- Housing for the spring plunger of an indexing head. It holds the pin's guide bush on a bracket, square to the index plate.
- Datum: the bracket's front face, on the pin's axis; z runs forward to the plate.
- Bracket: 4 mm stainless sheet with a 10 mm hole, z = -4 to 0.
- Guide bush: 8.15 mm outside, 17.5 mm long, z = -3 to 14.5. Spring and hand push it rearward with up to 15 N.
- Pin: its 3.98 mm stem passes out at the rear. A pull knob with an 8 mm neck is on the stem and must stop at z = -4 under 6.8 N of spring force.
- Room: the head's base lies 9.2 mm below the axis; the plate's face is at z = 18.
- Bracket, sleeve and guide bush are replaced as one spare.
- Surroundings: chips, neat cutting oil.
- Yearly need: 100.

The 4 mm sheet is too thin to hold a 17.5 mm guide bush by itself, so the sleeve carries the bush and is fixed in the sheet.

A 9.9 mm spigot fills the bracket's 10 mm hole and leaves 0.05 mm a side for silver brazing. The 11 mm body forms a shoulder that seats on the sheet and sets the sleeve square. Since the three parts are one spare, the joint need not come apart. The bush goes in after brazing, away from the heat.

The 8.2 mm bore is 17.5 mm deep and ends in a 1 mm rear wall. That wall takes the push of spring and hand, 15 / (π x 8.2 x 1) = 0.6 MPa in shear. Its outer face, flush with the bracket's back, is the knob's stop. The 4.5 mm hole in it clears the stem.

It is turned from 304 bar, which takes the same brazing flux as the stainless sheet.

The part in FreeCAD (millimetres):

```python
"""Sleeve."""

import FreeCAD as App
import Part
from FreeCAD import Vector

EDGE = 0.3  # edge break
BRACKET_T = 4
SLEEVE_D, SLEEVE_L = 11, 14.5
SLEEVE_BORE, SPIGOT_D, BRAZE_GAP = 8.2, 10, 0.1
FLOOR_T, FLOOR_HOLE = 1, 4.5  # the sleeve's rear wall
GUIDE_L = BRACKET_T + SLEEVE_L - FLOOR_T

spigot_r = (SPIGOT_D - BRAZE_GAP) / 2
sleeve_r = SLEEVE_D / 2
bore_r = SLEEVE_BORE / 2
hole_r = FLOOR_HOLE / 2
floor_z = SLEEVE_L - GUIDE_L

# Half section as (radius, z): up the bore, then down the outside
section = [
    (hole_r, -BRACKET_T),
    (hole_r, floor_z),
    (bore_r, floor_z),
    (bore_r, SLEEVE_L - EDGE),
    (bore_r + EDGE, SLEEVE_L),
    (sleeve_r - EDGE, SLEEVE_L),
    (sleeve_r, SLEEVE_L - EDGE),
    (sleeve_r, 0),
    (spigot_r, 0),
    (spigot_r, -BRACKET_T),
]
points = [Vector(r, 0, z) for r, z in section]
profile = Part.Face(Part.makePolygon(points + points[:1]))

result = profile.revolve(Vector(0, 0, 0), Vector(0, 0, 1), 360)
Part.show(result)
```
